Origin: middle of a cabinet's door opening, on the body's front face; x right, y back, z up. The part is the door's outer shell.

Background: the cabinet hangs outdoors and draws cooling air in through its door.

- Body front 600 mm wide, from z = −300; the roof's edge hangs at z = 303.
- A sealing edge stands at y = −19.6, centred on 279 mm from the middle on all sides. It must sink 2.3 mm into 6 mm foam bonded inside the door.
- Hinge pins at x = 291.8, y = −13, z = ±190, to be covered when shut. The hinges are welded on.
- Two locks at x = −242, z = ±200: 22.5 mm round cut-outs with upright flats 20.2 mm apart.
- A filter, 320 × 150 mm, sits behind it, centred on z = −92. Air: 11 l/s, with rain kept out.
- Wind 800 Pa, both ways. A frame of 20 × 12 mm channels, 420 × 490 mm outside, is welded behind the sheet, centred on it.
- 1,500 a year.

The foam fixes the depth. Squeezed to 3.7 mm in front of the sealing edge, it puts the sheet's inner face at y = −23.3. The shell is a tray 600 mm square and 19 mm deep, whose returns cover the hinge pins and stop 5.5 mm short of the body. Its upper edge clears the roof by 3 mm.

Air enters through 16 louvres in four columns of four, 50 mm long and 7 mm high, with mouths facing down. Together they open 39 cm², so 11 l/s enter at about 2.8 m/s. They lie in the lower half of the filter's area, where water from the filter can run out again.

I choose 1.2 mm DC01 on a turret punch, because one louvre tool forms all the hoods in the same setting as the holes. The corners are welded and dressed, then powder coated. Lock cut-outs are 0.2 mm oversize for the coat. Three holes in the upper return take the coating line's hooks.

Wind loads the door with 288 N. The frame divides the sheet, and the largest field, 400 × 470 mm between the channels' middles, is stressed to about 32 MPa. DC01 yields at 140 MPa or more, so 1.2 mm holds.

The part in CadQuery (millimetres):

```python
"""Door. Origin on the middle of its outer face, z outward. Corners welded and dressed."""

import cadquery as cq

T = 1.2  # skins, bent to an inside radius of one thickness
BEND = 2 * T
SEAM = 0.2  # taken off each flange's length, half at either end, as a gap for the corner welds
COAT = 0.2  # what powder takes from a cut-out
HALF = 300
DOOR_DEPTH = 19
HANG_PITCH = 215
LOUVRE_L, LOUVRE_W, LOUVRE_H, LOUVRE_PITCH, LOUVRES, LOUVRE_Z = 50, 11, 7, (66, 15), (4, 4), -138
LOCK_X = -242
LOCK_Z = 200
LOCK_HOLE = 22.5
LOCK_FLATS = 20.2
M4_CLEAR = 4.5
ON = (True, True, False)


def block(width, length, height, radius):
    """Standing on z = 0, its two long bottom edges rounded."""
    return cq.Workplane().box(width, length, height, centered=ON).edges("|Y and <Z").fillet(radius)


def channel(width, length, height):
    """Bent sheet along y, open towards +z."""
    inside = block(width - 2 * T, length + 2 * T, height, BEND - T).translate((0, 0, T))
    return block(width, length, height, BEND).cut(inside)


def flanged(across, along, depth):
    """A channel whose flanges run on past its bends to the corners."""
    flanges = (
        cq.Workplane(origin=(0, 0, BEND))
        .rarray(across - T, 1, 2, 1)
        .box(T, along - BEND - SEAM, depth - BEND, centered=ON)
    )
    return channel(across, along - 2 * BEND, depth).union(flanges)


def tray(width, height, depth):
    """Open towards +z, its flanges corner to corner."""
    ends = flanged(height, width, depth).rotate((0, 0, 0), (0, 0, 1), 90)
    return flanged(width, height, depth).union(ends)


def louvre(drop):
    """The hood's outside, or its underside one thickness lower; the mouth is at -y."""
    x, y, h = LOUVRE_L / 2, LOUVRE_W / 2, LOUVRE_H
    front = (
        cq.Workplane("XZ")
        .polyline([(-x, -drop), (-x, -T - drop), (x, -T - drop), (x, -drop), (x - h, h - drop), (h - x, h - drop)])
        .close()
        .extrude(y, both=True)
    )
    side = (
        cq.Workplane("YZ")
        .polyline([(-y, -T - drop), (y, -T - drop), (y, -drop), (-y, h - drop)])
        .close()
        .extrude(LOUVRE_L, both=True)
    )
    return front.intersect(side)


def louvres(drop):
    hood = louvre(drop).val()
    return (
        cq.Workplane(origin=(0, LOUVRE_Z, 0))
        .rarray(*LOUVRE_PITCH, *LOUVRES)
        .eachpoint(lambda loc: hood.moved(loc), useLocalCoordinates=True)
    )


door = tray(2 * HALF, 2 * HALF, DOOR_DEPTH).rotate((0, 0, 0), (1, 0, 0), 180)

lock_points = [(LOCK_X, -LOCK_Z), (LOCK_X, LOCK_Z)]
lock_holes = (
    cq.Workplane()
    .pushPoints(lock_points)
    .circle((LOCK_HOLE + COAT) / 2)
    .extrude(-T)
    .intersect(cq.Workplane().pushPoints(lock_points).rect(LOCK_FLATS + COAT, 2 * LOCK_HOLE).extrude(-T))
)
door = door.cut(lock_holes)

hang_holes = (  # for the coating line's hooks
    cq.Workplane("XZ", origin=(0, HALF, -12))
    .pushPoints([(k * HANG_PITCH, 0) for k in (-1, 0, 1)])
    .circle(M4_CLEAR / 2)
    .extrude(BEND, both=True)
)
door = door.cut(hang_holes)

door = door.union(louvres(0)).cut(louvres(T))

result = door
```
